The left arm of our toy robot gets a yellow guard on the outside of its elbow, mainly for looks; 50,000 a year.

The arm there is a flat steel strip, 10 mm wide and 0.7 mm thick, with a 45° bend in its plane. One M4 screw, 6 mm long, passes through guard and strip at the bend; its nut is 2 mm high and goes on inside. The screw head is 6 mm across with a 5.4 mm flat, and can press with 250 N. More holes follow along both arms of the strip every 10 mm. At 30 mm from the bend, each way, sits a joint screw with a 6 mm head that a child must reach.

The guard should follow the bend and hide the strip's edges. It should also be usable elsewhere on our 10 mm grid.

The guard repeats the strip's 45° crank, with one hole at the bend and one 10 mm along each way. The outer two are free here, but let it be bolted to any matching grid piece.

It is 12 mm wide round the bend, so there it covers the 10 mm strip with 1 mm to spare on each side. From 9 mm out, each way, it tapers, and from 10.3 mm out it is narrower than the strip, whose edges show from there on. So the guard as drawn does not hide the edges along its whole length, as it should. For that its ends must stay 12 mm wide, with corner radii of at most 1 mm, which leaves the strip's 10 mm at the very tip. Its tapered ends stop 14.3 mm from the bend, well short of the joint screws at 30 mm.

The piece is yellow ABS, injection moulded, 3 mm thick at the holes. With 0.7 mm of strip and the 2 mm nut, that uses 5.7 mm of the 6 mm screw. The back is flat against the steel. The front has pockets 0.8 mm deep between a rim, ribs and 6.8 mm bosses, so the 6 mm head has full support at about 28 N/mm².

A single screw means that only friction stops the guard from turning, so it must be done up tight.

CAD program (build123d, mm):

```python
"""Elbow guard."""

import math
from build123d import *

PITCH = 10
HOLE = 4.2
DRAFT = 1
ROOT_R, POCKET_R, EDGE_R = 0.3, 0.4, 0.4  # inside corners and rims of mouldings
STANDING = (Align.CENTER, Align.CENTER, Align.MIN)
CRANK = 45
LINK_T, LINK_W, LINK_TIP, LINK_TIP_W, LINK_TIP_R = 3, 12, 4.3, 4, 2
LINK_RIM, LINK_RIB, LINK_POCKET, BOSS_D = 1.3, 1.4, 0.8, 6.8


def polar(length, degrees):
    return Vector(length * math.cos(math.radians(degrees)), length * math.sin(math.radians(degrees)))


def taper(height, degrees=DRAFT):
    return height * math.tan(math.radians(degrees))


def cranked_holes(pitches):
    """From the upper end down -y to the elbow at the origin, then on toward +x."""
    return [Vector(0, k * PITCH) for k in range(pitches, 0, -1)] + [polar(k * PITCH, CRANK - 90) for k in range(pitches + 1)]


def pocket_cutter(pockets, floor):
    """Pockets from the height floor upward, with rounded corners and a radius at their root."""
    with BuildSketch(mode=Mode.PRIVATE) as rounded:
        add(pockets)
        offset(amount=-POCKET_R)
        offset(amount=POCKET_R)
    with BuildPart(mode=Mode.PRIVATE) as cutter:
        extrude(Pos(0, 0, floor) * rounded.sketch, LINK_T, dir=(0, 0, 1))
        fillet(edges().group_by(Axis.Z)[0], ROOT_R)
    return cutter.part


def ribbed(outline, holes, ribs, rim):
    """A flat-backed moulding: a rim, a boss at each hole and ribs stand round shallow pockets."""
    with BuildSketch(mode=Mode.PRIVATE) as pockets:
        add(outline)
        offset(amount=-rim, kind=Kind.INTERSECTION)
        with Locations(*holes):
            Circle(BOSS_D / 2, mode=Mode.SUBTRACT)
        for start, stop in ribs:
            SlotArc(Edge.make_line(start, stop), LINK_RIB, mode=Mode.SUBTRACT)
    cutter = pocket_cutter(pockets.sketch, LINK_T - LINK_POCKET)
    with BuildPart() as part:
        extrude(outline, LINK_T, dir=(0, 0, 1))
        draft(faces().sort_by(Axis.Z)[1:-1], Plane.XY, DRAFT)
        fillet(faces().sort_by(Axis.Z)[-1].edges(), EDGE_R)
        add(cutter, mode=Mode.SUBTRACT)
        with Locations(*holes):
            Cone(HOLE / 2 + taper(LINK_T), HOLE / 2, LINK_T, align=STANDING, mode=Mode.SUBTRACT)
    return part.part


holes = cranked_holes(1)

arms = [holes[0].normalized(), holes[-1].normalized()]
corners = []
for hole, arm, other in zip((holes[0], holes[-1]), arms, arms[::-1]):
    across = Vector(-arm.Y, arm.X)
    tip = [hole + arm * LINK_TIP + across * s * LINK_TIP_W / 2 for s in (-1, 1)]
    corners += [hole - arm - across * LINK_W / 2, *tip, hole - arm + across * LINK_W / 2]
    if (arm + other).length > 0.01:
        bisector = (arm + other).normalized()
        corners.append(bisector * (LINK_W / 2 / bisector.dot(across)))
with BuildSketch(mode=Mode.PRIVATE) as outline:
    Polygon(*corners, align=None)
    fillet(vertices(), LINK_TIP_R)
ribs = list(zip(holes, holes[1:]))
for before, hole, after in zip(holes, holes[1:], holes[2:]):
    across = (after - before).normalized().rotate(Axis.Z, 90) * LINK_W / 2
    ribs.append((hole - across, hole + across))

result = ribbed(outline.sketch, holes, ribs, LINK_RIM)
```
